Please design the cover for the left end of a carriage's box beam, 300 a year. It closes top, front, back and end round a swivel, and stays on the beam for good.

Measure from the swivel's axis and the beam's underside. The beam's trough is 160 mm wide and 102 mm high, and its walls stop 22.4 mm inboard of the axis. Its floor runs on, 158 mm wide, to 75.8 mm outboard. A 3 mm shelf lies right under your roof and carries the swivel's forces. It spans from a bulkhead's web, 27 mm inboard of the axis, to your end wall, to which its two 3 mm ribs are welded. Through the roof come a bush flange of 26 mm, and an 8 mm stop pin that swings 35 degrees each way at 42 mm radius, outboard. The shelf stops the pin, and your cover mustn't.

Two leads pass a grommet for a 20 mm hole, 64 mm to the rear of the axis. A radar on the end face has two M3 screws 60 mm apart and a 9 mm lead spigot between them, all at mid-height. Drips are constant; the floor has a 6 mm drain 57 mm outboard.

The shelf hands part of the swivel's forces to the end wall, so the hood has to hold the shelf's end as well as close the beam and carry a sensor. It is 1 mm DC01, laser cut and folded down from its top along three edges, then welded and powder coated. Front, back and end meet with gaps of 0.2 mm, close enough to weld shut, and reliefs at the bends let the three walls fold freely. The two corner welds run the full 98.5 mm, as they carry the shelf's end: even 1000 N, more than the carriage's 100 kg payload weighs, is 1000 / (2 x 98.5 x 1) = 5 MPa of shear there, which DC01 bears easily.

It runs from the trough's seam, 22 mm inboard of the axis, to 77 mm outboard, where its end wall stands just outside the floor.

The roof has a 28 mm hole round the 26 mm bush flange. The stop pin's arc is 11 mm wide and runs on slightly past the pin's travel, so the 8 mm pin meets the thick shelf first and never this thin edge. Drips that come in by the arc or the reliefs fall to the floor and leave by its drain. The grommet has its 20 mm hole to the rear. In the end wall are a 10 mm hole for the radar's lead and two 4.2 mm holes for M3 clinch nuts.

The model, in OpenSCAD:

```openscad
// Left end hood. x runs outboard from the beam's middle, with the swivel's axis at x = 293; z is from the beam's underside, and the rear is toward -y.

$fn = 96;
eps = 0.01;

BEAM_L = 740;
BEAM_W = 160;
BEAM_H = 102;
SHEET = 1;
SEAM_X = 271;
CORNER_GAP = 0.2;
RELIEF = 1.5;
SWIVEL_X = 293;
SWIVEL_RANGE = 35;
STOP_R = 42;
STOP_D = 8;
STOP_SLOT = 9;
GROMMET_D = 20;
GROMMET_AT = [SWIVEL_X, 64];
RADAR_PITCH = 60;
RADAR_LEAD_HOLE = 10;
BUSH_FLANGE_D = 26;
CLINCH_HOLE = 4.2;

WALL_Y = BEAM_W / 2 - SHEET;
side = -1;

half = BEAM_W / 2;
end = BEAM_L / 2;
reach = BEAM_H - 2 * SHEET - RELIEF;

// A rectangle from the origin with its far corner rounded.
module outline(l, h, r) {
    hull() {
        square([l, h - r]);
        square([l - r, h]);
        translate([l - r, h - r]) circle(r);
    }
}

// The section of sheet with a square bend; the metal lies inside l and h.
module folded(t, l, h) {
    difference() {
        outline(l, h, 2 * t);
        translate([-t, -t]) outline(l, h, t);
    }
}

// Points along an arc, without its last one.
function arc(centre, r, from, to, n = 48) =
    [for (i = [0 : n - 1])
        let (a = from + (to - from) * i / n)
        centre + r * [cos(a), sin(a)]];

module arc_slot(radius, middle, half, width) {
    a = middle - half;
    b = middle + half;
    polygon(concat(
        arc([0, 0], radius + width / 2, a, b),
        arc(radius * [cos(b), sin(b)], width / 2, b, b + 180),
        arc([0, 0], radius - width / 2, b, a),
        arc(radius * [cos(a), sin(a)], width / 2, a + 180, a + 360)
    ));
}

// The arc in which a bogie's stop pin runs.
module stop_slot(width, beyond = 0) {
    translate([SWIVEL_X, 0])
        arc_slot(STOP_R, 0, SWIVEL_RANGE - (STOP_SLOT - STOP_D) / 2 / STOP_R * 180 / PI + beyond, width);
}

module shell() {
    // top with the front and rear walls
    translate([SEAM_X, 0, 0])
        rotate([90, 0, 90])
            linear_extrude(end - SEAM_X - 2 * SHEET - RELIEF) {
                folded(SHEET, half, BEAM_H);
                mirror([1, 0]) folded(SHEET, half, BEAM_H);
            }

    // top with the end wall
    rotate([90, 0, 0])
        linear_extrude(2 * (half - 2 * SHEET - RELIEF), center = true)
            translate([SEAM_X, 0])
                folded(SHEET, end - SEAM_X, BEAM_H);

    // walls run on to the corners below the relief
    for (y = [-half, WALL_Y])
        translate([SEAM_X, y, 0])
            cube([end - SHEET - CORNER_GAP - SEAM_X, SHEET, reach]);
    translate([end - SHEET, -WALL_Y, 0])
        cube([SHEET, 2 * WALL_Y, reach]);
}

difference() {
    shell();

    // bush flange, grommet and stop pin
    translate([0, 0, BEAM_H - SHEET - eps])
        linear_extrude(SHEET + 2 * eps) {
            translate([SWIVEL_X, 0]) circle(d = BUSH_FLANGE_D + 2);
            translate([GROMMET_AT[0], side * GROMMET_AT[1]]) circle(d = GROMMET_D);
            stop_slot(STOP_SLOT + 2, 1);
        }

    // radar leads and clinch fasteners
    translate([end - SHEET - eps, 0, 0])
        rotate([90, 0, 90])
            linear_extrude(SHEET + 2 * eps) {
                translate([0, BEAM_H / 2]) circle(d = RADAR_LEAD_HOLE);
                for (y = [-1, 1])
                    translate([y * RADAR_PITCH / 2, BEAM_H / 2]) circle(d = CLINCH_HOLE);
            }
}
```
